- In a robot's leg, two motors sit on one axis. This part joins the first one's output neck to the back of the second, and must come apart from the side when a leg is changed.
- Datum: motor axis; z = 0 is the second motor's back, and the neck comes from −z.
- Motor back: recess Ø124 × 2, eight M4 threads on radius 68 from 22.5°, a 4 mm dowel at 0°.
- Neck: Ø61.96 outside, Ø46 inside, ending at z = −5, with four radial M5 threads at 45°, 135°, 225° and 315°, z = −13. Its wings reach outward below z = −19.5.
- A crank block stands beside the motor from radius 72.3 to 81.5, within ±24°, with M4 threads at radius 77, ±18°, and a 4 mm dowel at 0°.
- A 6 mm cable leaves the neck at 180° into a clamp, from radius 42 outward and up to z = −5.5.
- Loads: 17 N m torque; 17 N m bending when standing, and up to 80 N m in a landing with a side push.
- 600 a year.

I need a disc for the motor and a socket for the neck, true to each other, so both are milled from one piece of 6061 plate.

The disc is 5 mm thick, which just clears the cable clamp, and 148 mm across. One sector grows to radius 81.5 to seat the crank. A rim 1.5 mm high centres it in the motor's recess, and inside that rim the face is relieved by 1 mm.

The collar is 14 mm long, bored 62 mm. Under a landing's 80 N m of bending its edge pressure is 6 × 80,000 / (62 × 14²) = 39.5 MPa, a seventh of the yield strength of 6061-T6. Outside it is an octagon, 78 mm across flats, so each radial M5 screw has a flat seat and can be reached from the side. In torque each one carries 17 / 0.031 / 4 = 137 N.

A 9 mm slot through the collar lets the cable out. Dowel holes clock motor and crank to each other.

CAD program (CadQuery, mm):

```python
"""Coupling plate. Carries the second motor, whose back is z = 0, and the crank; its collar slides over the first motor's neck."""

import math
import cadquery as cq

CLEAR = {2.5: 2.9, 3: 3.4, 4: 4.5, 5: 5.5, 6: 6.6, 8: 8.5}
SLIP = 0.04
LEAD = 0.4  # lead-in chamfer
DOWEL_HOLE = 4.05
RECESS_R = 62
SPIGOT = 1.5
BACK_SCREW_R = 68
RING_SCREWS = 8
NECK_R = 31
NECK_L = 26
NECK_BORE_R = 23
COUPLING_R, COUPLING_T, COLLAR_FLAT, COLLAR_L, RADIAL_Z = 74, 5, 39, 14, 18
COUPLING_RELIEF = (58, 1)  # radius and depth
WAY_W = 9
CRANK_R = 81.5
CRANK_SPAN = 24
CRANK_SCREW_R = 77
CRANK_SCREW_ANGLE = 18


def polar(r, angle):
    return (r * math.cos(math.radians(angle)), r * math.sin(math.radians(angle)))


def ring(r, count, start=0.0):
    return [polar(r, start + 360 * k / count) for k in range(count)]


BACK_SCREWS = ring(BACK_SCREW_R, RING_SCREWS, 22.5)
BACK_DOWEL = (BACK_SCREW_R, 0)
CRANK_SCREWS = [polar(CRANK_SCREW_R, s * CRANK_SCREW_ANGLE) for s in (1, -1)]
RADIAL_ANGLES = (45, 135, 225, 315)

# The disc, with the sector under the crank
disc = (
    cq.Workplane("XY")
    .moveTo(*polar(COUPLING_R, CRANK_SPAN))
    .threePointArc((-COUPLING_R, 0), polar(COUPLING_R, -CRANK_SPAN))
    .lineTo(*polar(CRANK_R, -CRANK_SPAN))
    .threePointArc((CRANK_R, 0), polar(CRANK_R, CRANK_SPAN))
    .close()
    .extrude(-COUPLING_T)
    .edges("|Z").edges(">X").fillet(1.5)
    .edges("|Z").edges("<X").fillet(5.5)  # the inside corners that a cutter leaves
)

spigot = (
    cq.Workplane("XY")
    .circle(RECESS_R - SLIP / 2)
    .extrude(SPIGOT)
    .faces(">Z").edges().chamfer(LEAD)
)
relief = (
    cq.Workplane("XY", origin=(0, 0, -COUPLING_RELIEF[1]))
    .circle(COUPLING_RELIEF[0])
    .extrude(COUPLING_RELIEF[1] + SPIGOT)
)

# The octagonal collar, with its way and radial screw holes
collar = (
    cq.Workplane("XY", origin=(0, 0, -COUPLING_T))
    .polyline(ring(COLLAR_FLAT / math.cos(math.pi / 8), 8, 22.5))
    .close()
    .moveTo(0, 0)
    .circle(NECK_R)
    .extrude(-COLLAR_L)
    .faces("<Z").edges("%CIRCLE").chamfer(LEAD)
    .cut(
        cq.Workplane("XY", origin=(-COLLAR_FLAT, 0, -COUPLING_T - COLLAR_L))
        .box(24, WAY_W, COLLAR_L, centered=(True, True, False))
    )
)
for angle in RADIAL_ANGLES:
    across = cq.Plane(
        origin=(0, 0, RADIAL_Z - NECK_L - COUPLING_T),
        xDir=(0, 0, 1),
        normal=(*polar(1, angle), 0),
    )
    collar = collar.cut(cq.Workplane(across).circle(CLEAR[5] / 2).extrude(COLLAR_FLAT + 1))

result = (
    disc.union(spigot)
    .cut(relief)
    .union(collar)
    .pushPoints([(0, 0)])
    .hole(2 * NECK_BORE_R)
    .pushPoints(BACK_SCREWS + CRANK_SCREWS)
    .hole(CLEAR[4])
    .pushPoints([BACK_DOWEL, (CRANK_SCREW_R, 0)])
    .hole(DOWEL_HOLE)
)
```
